Insulation is needed on the front of an incubator's rear bulkhead, between side boards at x ±359 and floor and top boards at z 125 and 879 (mm from the cabinet's middle and the floor), with 37 °C on one side and an 18 °C room on the other. A cut-out on the chamber's heater, which trips at 60 °C, comes within 27 mm of the bulkhead, and an earth stud on the chamber's back within 26 mm. These cross the space or stand on the bulkhead, as x/z: 20 mm spacers at ±230/190 and ±230/810; a 32 mm tube at -262/785; 12 mm noses at 0/325, 0/780, -60/660 and ±77/370; 6 mm stems at 40/650 and 40/690; nuts 16 mm over their corners at 110/690, -115/600 and -115/710; and 24 mm grommets at -260/340 and 265/345. Sixteen 4.2 mm tapping screws, driven from behind once the insulation is on, come 6.5 mm through the bulkhead. The shop builds 2,000 cabinets a year, with one such piece in each.

Thickness comes first. Extruded polystyrene of 25 mm loses 0.035 x 0.718 x 0.754 / 0.025 x 19 = 14 W through this wall, and stays 2 mm clear of the heater's cut-out and 1 mm clear of the earth stud. A 30 mm board would press on both.

The board fills the whole field, 718 x 754 mm, so that it butts against its neighbours and leaves no cold gap at the edges. Polystyrene stands the 60 °C at which the heater trips, and its closed cells keep moisture out.

Seventeen holes go straight through. Those for spacers, tube, noses and stems are 2 mm larger than what passes, which allows for the position of a glued board but lets little warm air reach the bulkhead. The nuts get 18 mm and the grommets 25 mm, so the board lies flat over them. The tapping screws need no holes: the board is glued on before they are driven, and their points pierce the foam.

It is sawn from stock board and bored in a jig, which puts all holes in line with the bulkhead's at no tooling cost worth counting.

The part in build123d (millimetres):

```python
"""Back foam."""

from build123d import *

HALF = 385
HEIGHT = 905
SILL_Z = 100
SHEET = 1
INSIDE = HALF - SHEET
FOAM = 25
FOAM_X = INSIDE - FOAM
FOAM_TOP = HEIGHT - SHEET - FOAM
BULKHEAD_Y = 560
BAY_Y = BULKHEAD_Y + SHEET
CHAMBER_Y = 523
CHAMBER_Z = 500
STUD_FLANGE = 1
MOUNT_L = BULKHEAD_Y - CHAMBER_Y - SHEET - STUD_FLANGE
MOUNT_D = 20
FAN_Z = 780
PORT_X, PORT_Z, PORT_BORE = -262, 785, 30
ROD_Z = 325
LAMP_X = 77
LAMP_Z = 370
SOCKET_X, SOCKET_Z = 265, 345
SAMPLE = (148, 54)
GAS_IN = (342, 49)
CO2_PROBE, THERMISTOR, LIMIT = (-60, 660), (40, 690), (40, 650)
INJECTOR, SAMPLER, RELIEF = (110, 690), (-115, 600), (-115, 710)
JACKET_HOLE = (-260, 340)
MAINS_HOLE = (-260, 54)
SIGNAL_HOLE = (-200, 54)
REAR = Rot(-90, 0, 0)
RIGHT, LEFT = Rot(0, 90, 0), Rot(0, -90, 0)
SIDES = {-1: LEFT, 1: RIGHT}


def facing(way, y, spots):
    return [Pos(x, y, z) * way for x, z in spots]


def paired(spots, about=0):
    return [(about + s * x, z) for s in SIDES for x, z in spots]


def lifted(places, z):
    return [place * Pos(0, 0, z) for place in places]


LINER_STUDS = facing(REAR, BULKHEAD_Y - MOUNT_L, paired([(230, CHAMBER_Z + s * 310) for s in SIDES]))
BAY_GROMMETS = facing(REAR, BULKHEAD_Y, [JACKET_HOLE, (SOCKET_X, SOCKET_Z), MAINS_HOLE, SIGNAL_HOLE, (INJECTOR[0], GAS_IN[1]), (SAMPLER[0], SAMPLE[1])])
SENSOR_PASSES, GAS_PASSES, LAMP_PASSES = [THERMISTOR, LIMIT], [INJECTOR, SAMPLER, RELIEF], paired([(LAMP_X, LAMP_Z)])
LARGE_PASSES = [(0, FAN_Z), (0, ROD_Z), CO2_PROBE] + LAMP_PASSES
UNIONS = facing(REAR, BAY_Y, GAS_PASSES)


def block(x0, x1, y0, y1, z0, z1, mode=Mode.ADD):
    with Locations((x0, y0, z0)):
        Box(x1 - x0, y1 - y0, z1 - z0, align=Align.MIN, mode=mode)


def drill(places, d, depth=6):
    with Locations(*places):
        Hole(d / 2, depth)


BACK_PASSES = [(facing(REAR, BULKHEAD_Y, spots), d) for spots, d in ((SENSOR_PASSES, 8), (LARGE_PASSES, 14), ([(PORT_X, PORT_Z)], PORT_BORE + 4))]
FOAM_HOLES = BACK_PASSES + [(lifted(LINER_STUDS, MOUNT_L), MOUNT_D + 2), (lifted(UNIONS, -SHEET), 18), (BAY_GROMMETS[:2], 25)]

with BuildPart() as p:
    block(-FOAM_X, FOAM_X, BULKHEAD_Y - FOAM, BULKHEAD_Y, SILL_Z + FOAM, FOAM_TOP)
    for places, d in FOAM_HOLES:
        drill(places, d, FOAM)

result = p.part
```
